Steel sheets up to 1,219 mm square and 9.5 mm thick (111 kg) lie on a row of 14 upright slats while a plasma torch cuts them. The arc cuts into the slats too, so the user must be able to lift each one out by hand and drop in another.

Heights count down from the sheet's underside, lengths from the table's middle.

- Three channel-shaped holders, 60 mm wide, stand across the slat at x = -560, 0 and 560. Both walls of each have a slot 2.8 mm wide, open at the top. The walls' tops are at 25.5 mm, the slots' floors at 60 mm.
- The tray's opening above the holders is 1,360 mm long.
- Water stands up to 34.5 mm below the sheet.

The worst load is a sheet's edge set down on one slat, 200 N anywhere along it. The sheet should touch as little metal as possible. 7,000 a year, plus spares.

A slat is a consumable, so it is a flat piece of 2.5 mm sheet, laser-cut without a bend. It is plain, uncoated mild steel: from galvanised sheet the arc would boil off the zinc, and the fumes make the user ill. Plain steel rusts in the water, but it is as strong and easily replaced. In the 2.8 mm slots it has 0.3 mm of play and lifts out without tools.

**Teeth.** The upper edge has 27 teeth at 46 mm, each with a flat tip only 2 mm wide. Between them the arc meets open gullets. The outer tips are 1,196 mm apart, so a 1,219 mm sheet reaches 11.5 mm past them at each end.

**Height.** The slat is 60 mm high, from slot floor to sheet. The gullets are 22 mm deep and leave a body of 38 mm. That is 3.5 mm more than the slots' depth, so the slots hold it by its full sides.

**Strength.** The longest clear span is 500 mm. With 200 N in its middle, the body under a gullet sees 200 × 500 / 4 / (2.5 × 38² / 6) = 42 MPa.

**Overhang.** The outermost tips stand 8 mm outside the holders' last walls. 200 N on one of them tips the slat with 200 × 8 = 1,600 N mm, while its own weight of 11.9 N holds it down with 11.9 × 590 = 7,000 N mm. One more tooth at each end would carry the sheet to its edges, but the last tips would stand 54 mm outside the walls. There 200 N make 200 × 54 = 10,800 N mm against only 12.7 × 590 = 7,500, and the slat's far end lifts out of the slots.

**Length.** 1,242 mm leaves 59 mm to the tray's rim at each end. If a sheet could push the slat that far along its slots, 200 N on its leading tip would tip it, with 200 × 67 = 13,400 N mm against 11.9 × 531 = 6,300. So it has a foot in the middle of its lower edge, 54 mm wide and 8 mm deep. This drops between the middle holder's walls, which are 56 mm apart inside, stays 11.5 mm clear of the holder's floor, and leaves the slat 1 mm of play each way. Even on the slat's very end, 32 mm outside the last wall with that play, 200 N make 6,400 N mm against 11.9 × 589 = 7,000. The edges are broken by 0.3 mm for the hands.

The model, in build123d:

```python
"""Slat, lying flat: x counts from the table's middle, y up from the slots' floors (the sheet's underside is at y = 60), z through the thickness."""

from build123d import *

UP = (0, 0, 1)
EDGE_BREAK = 0.3  # on the cut outline of sheet pieces that a hand meets and that are too large to tumble
SLAT_T = 2.5  # plain, uncoated mild steel: the arc would boil off zinc
SLAT_H = 60
TOOTH_N, TOOTH_PITCH, TOOTH_H = 27, 46, 22  # with a tooth more at each end, a sheet's edge would tip the slat
SLAT_FOOT_W, SLAT_FOOT_H = 54, 8  # between the middle holder's walls, so that the slat can't slide along its slots


def outline(points, plane=Plane.XY, r=0):
    with BuildSketch(plane) as sketch:
        with BuildLine():
            Polyline(*points, close=True)
        make_face()
        if r:
            fillet(sketch.vertices(), r)
    return sketch.sketch


def break_edges(sheet, t, size, shortest=0, slots=False):
    """Chamfers the cut outline of a sheet piece on both faces, and its slots if asked. With a size of 0 the piece stays as the laser leaves it."""
    if size:
        cut_faces = [face for face in sheet.faces() if 2 * face.area < 1.1 * t * sum(edge.length for edge in face.edges())]
        cut_edges = {edge for face in cut_faces for edge in face.edges() if edge.length > shortest and not edge.is_closed}
        rims = [face if slots else face.outer_wire() for face in sheet.faces() if face not in cut_faces]
        chamfer([edge for rim in rims for edge in rim.edges() if edge in cut_edges], size)


edge_break = EDGE_BREAK

half = TOOTH_N * TOOTH_PITCH / 2
tips = [half - (k + 0.5) * TOOTH_PITCH for k in range(TOOTH_N)]
teeth = [p for x in tips for p in ((x + 1, SLAT_H), (x - 1, SLAT_H), (x - TOOTH_PITCH / 2, SLAT_H - TOOTH_H))]
foot = [(-SLAT_FOOT_W / 2, 0), (-SLAT_FOOT_W / 2, -SLAT_FOOT_H), (SLAT_FOOT_W / 2, -SLAT_FOOT_H), (SLAT_FOOT_W / 2, 0)]
with BuildPart() as slat:
    extrude(outline([(-half, 0), *foot, (half, 0), (half, SLAT_H - TOOTH_H), *teeth]), SLAT_T, dir=UP)
    break_edges(slat, SLAT_T, edge_break)

result = slat.part
```
